- Drives an underwater vehicle from its starboard stern duct. The port one turns the other way, so this one must be left-handed to cancel the torque.
- Duct bore: 184 mm.
- Motor: 1.25 N m at 1,200 rpm, 3.5 N m at peak, both directions. About 100 N of thrust is wanted, as much astern as ahead.
- Shaft: 9.94 mm seat from a washer (the datum), with an M8 thread and nut starting 27 mm behind it.
- A cross pin, 3 mm thick and 24 mm long, sits 3 mm behind the washer and brings the torque.
- Sea water with some sand; the crew must be able to change it on deck.
- Two a year.

Two pieces a year repay no mould, and twisted blades are slow to mill, so this propeller is printed in PA12.

It measures 180 mm, which leaves 2 mm to the duct all round. Four blades widen toward the tip, as a duct allows. The pitch is an even 122 mm, which by estimate takes up the motor's torque at standstill; that is still to be tested. The sections are plain ellipses without camber, so they push alike ahead and astern. They thin from 6.4 mm inside the hub to about 3.2 mm at the tip. Their ends are trimmed, which keeps the edges 0.9 mm thick or more, so that they print.

The hub is 28 mm long and ends 1 mm past the start of the thread, so the nut clamps it. A slot 3.3 mm wide in its front face drops over the pin. At 3.5 N m the pin presses on the slot with about 10 MPa, which nylon bears.

The model, in CadQuery:

```python
"""Left propeller. z runs aft along the shaft, and the washer's face, the datum, lies at z = 111."""

import math
import cadquery as cq

PROP_Z = 111
PROP_L = 28
PROP_BORE = 10
PROP_PIN_Z = 114
SHAFT_END = 152
PROP_HUB, BLADES, BLADE_TRIM = 44, 4, 0.96  # a blade's section is an ellipse cut to that share of its length, which leaves edges 0.9 thick or more
STERN_PROP = (180, 122)


def propeller(d, pitch, hand=1):
    """Four wide-tipped blades of even pitch, for running in a duct."""
    root, tip = PROP_HUB / 2 - 9, d / 2 + 1
    sections = []
    for k in range(5):
        r = root + (tip - root) * k / 4
        angle = math.atan(pitch / (2 * math.pi * r))
        chord = min(0.85 * r + 12, 22 / math.sin(angle), 0.42 * d)
        plane = cq.Plane((r, 0, PROP_Z + PROP_L / 2), (0, math.cos(angle), hand * math.sin(angle)), (1, 0, 0))
        sketch = cq.Sketch().ellipse(chord / 2, 3.2 - 0.4 * k).rect(BLADE_TRIM * chord, chord, mode="i")
        sections.append(sketch.faces().val().outerWire().moved(cq.Location(plane)))
    blade = cq.Workplane(obj=cq.Solid.makeLoft(sections)).intersect(
        cq.Workplane("XY").circle(d / 2).extrude(SHAFT_END)
    )

    prop = (
        cq.Workplane("XZ")
        .polyline([(0, PROP_Z), (PROP_HUB / 2, PROP_Z), (PROP_HUB / 2 - 3, PROP_Z + PROP_L), (0, PROP_Z + PROP_L)])
        .close()
        .revolve(360, (0, 0), (0, 1))
        .faces("<Z").edges().fillet(1)
        .faces(">Z").edges().fillet(3)
    )
    for k in range(BLADES):
        prop = prop.union(blade.rotate((0, 0, 0), (0, 0, 1), 45 + 360 / BLADES * k))

    base = cq.Workplane("XY", origin=(0, 0, PROP_Z))
    bore = base.circle(PROP_BORE / 2 + 0.1).extrude(PROP_L)
    slot = cq.Workplane("XY", origin=(0, 0, PROP_Z)).box(
        25, 3.3, PROP_PIN_Z - PROP_Z + 2, centered=(True, True, False)
    )  # takes the drive pin
    return prop.cut(bore).cut(slot)


result = propeller(*STERN_PROP, hand=-1)
```
